- Closes a quadcopter's slide-in battery case and latches it in the craft by hand, without tools.
- Datum: craft's centre on the ground, nose to -y, z up, mm.
- Tray: rim at z = 11.65, 22.4 wide, from y = -11.4 to 29.9, tapering behind y = 21.5. Its rear wall is 1.6 lower than the rim.
- Craft: rails and tail wall over the case start at z = 12.95. The tail wall's inner face is at y = 25.5.
- A thumb presses the last 3 mm of the case, with 5 N at most.
- Charge board in the tray: top at z = 7.2, front edge y = 22.56, USB socket 7.5 wide at the rear. The plug levers it upwards.
- Connector at the front: flange 8.2 wide, rear face at y = -9.4. It must not be pushed back.
- 200,000 a year.

One moulding does the latching and holds down what lies in the tray, so the lid is injection-moulded ABS, 1.1 mm thick, and is welded to the rim.

Two slots free a tongue 10 mm wide and 15.4 mm long. The tray's wall stops its tip after 1.6 mm. With 2.2 GPa for ABS and the thumb 13.75 mm from the root, that takes about 3.8 N, and the root sees 3.8 x 13.75 / (10 x 1.1² / 6) = 26 MPa.

The barb stands 0.8 mm high and overlaps the tail wall by 0.6. At the barb the tongue drops about 0.9 mm, enough to free it. A ramp on its front lets the case click in without pressing.

Four posts reach down to 0.05 mm above the charge board, two at its front edge and two beside the USB socket, against levering. Two lugs stand behind the connector's flange, and two in the front corners locate the lid for welding.

The weld is ultrasonic and needs an energy director: flat on flat, the sound would spread over the rim's whole width of 1.06 mm and melt it unevenly. So a ridge 0.3 mm high, with flanks at 90° and a tip 0.04 mm wide, runs under the lid along the middle of the tray's rim. It stops short of the windows in the tray's side walls, the connector and the latch, where there is no rim to weld to. It melts flat in the weld.

The part in FreeCAD (millimetres):

```python
"""Battery lid."""

import math
import FreeCAD as App
import Part
from FreeCAD import Vector

WALL, THIN_WALL = 1.1, 1.06
RIB_DRAFT = 0.6
PLAY = 0.1
CASE_HALF = 11.2
CASE_FRONT = -11.4
CASE_REAR = 29.9
CASE_TOP = 12.75
TRAY_WALL = THIN_WALL
CASE_CORNER_Y, CASE_REAR_HALF = 21.8, 5.7  # the case tapers between the folded arms, and stands 3.2 out of the tail as a grip
LID_Z = CASE_TOP - WALL
WELD_RIDGE, WELD_TIP, WELD_GAP = 0.3, 0.04, 0.3  # energy director: height, width of its tip, and how far it stops short of a gap in the rim
PARTITION_Y = 21.4
LATTICE_X = 5.8
LATTICE_Y = (-3, 6.5, 16)
LATTICE_WIDTH = 5
LATTICE_LENGTH = 6
GRIP_RIBS, GRIP_RIB_HALF, GRIP_RIB_WIDTH, GRIP_RIB_HEIGHT = (27.5, 29), 4.2, 0.9, 0.6
LATCH_ROOT = 14.5
LATCH_HALF = 5
LATCH_SLOT = 1
LATCH_GUARD_END = 26.6
LATCH_Y, LATCH_BARB, LATCH_RAMP, BARB_HALF = 25.2, 0.8, 1.8, 2.5
CHARGER_Z = 6.4
CHARGER_FRONT = PARTITION_Y + TRAY_WALL + PLAY
CHARGER_POST = (7.15, 8.35, CHARGER_FRONT, 23.75)
CHARGER_KEEPER = [(6.4, 25.25, 0.35), (6.95, 25.25, 0.35), (6.4, 26.05, 0.35)]  # plan of the lid's post at each side of the USB socket
POLE_Z = 10
JACK_WIDTH = 6.2
JACK_HEIGHT = 3.1
JACK_FLANGE = 2
JACK_LIP = 1
BOARD_THICKNESS = 0.8


def lean(height, angle):
    return abs(height) * math.tan(math.radians(angle))


def both_sides(side):
    """A plan's right side and its mirror image, anticlockwise."""
    return [*side, *((-x, *rest) for x, *rest in reversed(side))]


def plan(circles, z, inset=0.0, least=0.3):
    """Arcs of one radius joined by their tangents, drawn in by inset. A corner that would vanish keeps the least radius and moves inward."""
    def normal(a, b):
        return Vector(b[1] - a[1], a[0] - b[0], 0).normalize()

    normals = [normal(a, b) for a, b in zip(circles, [*circles[1:], circles[0]])]
    arcs = []
    for (x, y, radius), before, after in zip(circles, [normals[-1], *normals], normals):
        middle = (before + after).normalize()
        centre, r = Vector(x, y, z), radius - inset
        if r < least:
            centre, r = centre - middle * ((least - r) / before.dot(middle)), least
        arcs.append([centre + n * r for n in (before, middle, after)])
    edges = []
    for arc, following in zip(arcs, [*arcs[1:], arcs[0]]):
        edges += [Part.Arc(*arc).toShape(), Part.LineSegment(arc[2], following[0]).toShape()]
    return Part.Wire(edges)


def polygon(points):
    return Part.makePolygon([Vector(*p) for p in [*points, points[0]]])


def oblong(x0, x1, y0, y1, z, inset=0.0, r=0.0):
    x0, x1, y0, y1 = min(x0, x1), max(x0, x1), min(y0, y1), max(y0, y1)
    if r:
        return plan([(x1 - r, y0 + r, r), (x1 - r, y1 - r, r), (x0 + r, y1 - r, r), (x0 + r, y0 + r, r)], z, inset, 0.1)
    return polygon([(x0 + inset, y0 + inset, z), (x1 - inset, y0 + inset, z), (x1 - inset, y1 - inset, z), (x0 + inset, y1 - inset, z)])


def loft(ends):
    return Part.makeLoft(ends, True, True)


def plate(outline):
    """A prism as thick as the lid."""
    return Part.Face(outline).extrude(Vector(0, 0, WALL))


def block(x0, x1, y0, y1, root, tip, draft=RIB_DRAFT, r=0.0):
    """A drafted block that narrows from the height root to the height tip."""
    return loft([oblong(x0, x1, y0, y1, root, 0, r), oblong(x0, x1, y0, y1, tip, lean(tip - root, draft), r)])


def case_outline(z, inset=0.0):
    r = 0.9
    side = [(CASE_HALF - r, CASE_FRONT + r, r), (CASE_HALF - r, CASE_CORNER_Y - 0.3, r), (CASE_REAR_HALF - 0.5, CASE_REAR - r, r)]
    return plan(both_sides(side), z, inset, 0.1)


def lattice(z, rows=LATTICE_Y):
    return [plate(oblong(x - LATTICE_WIDTH / 2, x + LATTICE_WIDTH / 2, y - LATTICE_LENGTH / 2, y + LATTICE_LENGTH / 2, z, 0, 0.6))
            for x in (-LATTICE_X, LATTICE_X) for y in rows]


def grip_ribs(root, way):
    return [block(-GRIP_RIB_HALF, GRIP_RIB_HALF, y - GRIP_RIB_WIDTH / 2, y + GRIP_RIB_WIDTH / 2, root, root + way * GRIP_RIB_HEIGHT, 12, 0.4) for y in GRIP_RIBS]


def charger_posts(root, tip):
    """The charge board is held between these, of the lid, and the tray's own posts."""
    x0, x1, y0, y1 = CHARGER_POST
    return [block(side * x0, side * x1, y0, y1, root, tip) for side in (-1, 1)]


def charger_keepers(root, tip):
    """They keep the board down on its ledges when the USB plug is pushed or levered."""
    keepers = []
    for side in (-1, 1):
        circles = [(side * x, y, r) for x, y, r in CHARGER_KEEPER[::side]]
        keepers.append(loft([plan(circles, root), plan(circles, tip, lean(tip - root, RIB_DRAFT))]))
    return keepers


def latch_slots():
    """They free the tongue, between two guards that end short of its ribs."""
    def slot(side):
        points = [(LATCH_HALF, LATCH_ROOT), (LATCH_HALF + LATCH_SLOT, LATCH_ROOT), (LATCH_HALF + LATCH_SLOT, LATCH_GUARD_END), (CASE_HALF, LATCH_GUARD_END),
                  (CASE_HALF, CASE_REAR + 1), (LATCH_HALF, CASE_REAR + 1)]
        prism = plate(polygon([(side * x, y, LID_Z) for x, y in points[::side]]))
        corners = [e for e in prism.Edges
                   if abs(e.CenterOfMass.y - LATCH_ROOT) < 0.01 and abs(e.CenterOfMass.z - LID_Z - WALL / 2) < 0.01]
        return prism.makeFillet(LATCH_SLOT * 0.4, corners)

    return [slot(side) for side in (-1, 1)]


def weld_ridge():
    """The energy director, along the middle of the tray's rim. It is broken at the tray's side windows, the jack and the latch."""
    tip, outer, inner = LID_Z - WELD_RIDGE, (TRAY_WALL - WELD_TIP) / 2, (TRAY_WALL + WELD_TIP) / 2
    window, jack = LATTICE_LENGTH / 2 + WELD_GAP, JACK_WIDTH / 2 + 2 * PLAY + WELD_GAP
    gaps = [*((-CASE_HALF, CASE_HALF, y - window, y + window) for y in LATTICE_Y),
            (-jack, jack, CASE_FRONT, CASE_FRONT + TRAY_WALL),
            (-CASE_HALF, CASE_HALF, LATCH_GUARD_END - WELD_GAP, CASE_REAR)]
    # each flank leans by 45 degrees
    ridge = loft([case_outline(LID_Z, outer - WELD_RIDGE), case_outline(tip, outer)])
    ridge = ridge.cut(loft([case_outline(LID_Z, inner + WELD_RIDGE), case_outline(tip, inner)]))
    for x0, x1, y0, y1 in gaps:
        ridge = ridge.cut(Part.makeBox(x1 - x0, y1 - y0, WELD_RIDGE + 2, Vector(x0, y0, tip - 1)))
    return ridge


inside = CASE_HALF - TRAY_WALL - PLAY, CASE_FRONT + TRAY_WALL + PLAY

lid = plate(case_outline(LID_Z))
front = [e for e in lid.Edges
         if abs(e.CenterOfMass.y - CASE_FRONT) < 0.01 and abs(e.CenterOfMass.z - CASE_TOP) < 0.01]
lid = lid.makeChamfer(0.5, front)  # leads into the bay
for opening in lattice(LID_Z, LATTICE_Y[:2]) + latch_slots():
    lid = lid.cut(opening)

barb = [(LATCH_Y - 0.4 - LATCH_RAMP, CASE_TOP), (LATCH_Y, CASE_TOP), (LATCH_Y, CASE_TOP + LATCH_BARB), (LATCH_Y - 0.4, CASE_TOP + LATCH_BARB)]
barb = Part.Face(polygon([(-BARB_HALF, y, z) for y, z in barb])).extrude(Vector(2 * BARB_HALF, 0, 0))
over_board = CHARGER_Z + BOARD_THICKNESS + PLAY / 2
parts = [barb, *weld_ridge().Solids]
parts += grip_ribs(CASE_TOP, 1) + charger_posts(LID_Z, over_board) + charger_keepers(LID_Z, over_board)
# two lugs keep the jack's flange against the front wall, and two in the corners locate the lid for welding
for side in (-1, 1):
    behind = CASE_FRONT + JACK_FLANGE
    parts.append(block(side * (JACK_WIDTH / 2 + PLAY), side * (JACK_WIDTH / 2 + JACK_LIP + 0.9), behind, behind + 1.25, LID_Z, POLE_Z - JACK_HEIGHT / 2))
    parts.append(block(side * inside[0], side * (inside[0] - 1.2), inside[1], inside[1] + 1.2, LID_Z, LID_Z - 1.5, 8))

result = lid.multiFuse(parts).removeSplitter()
Part.show(result)
```
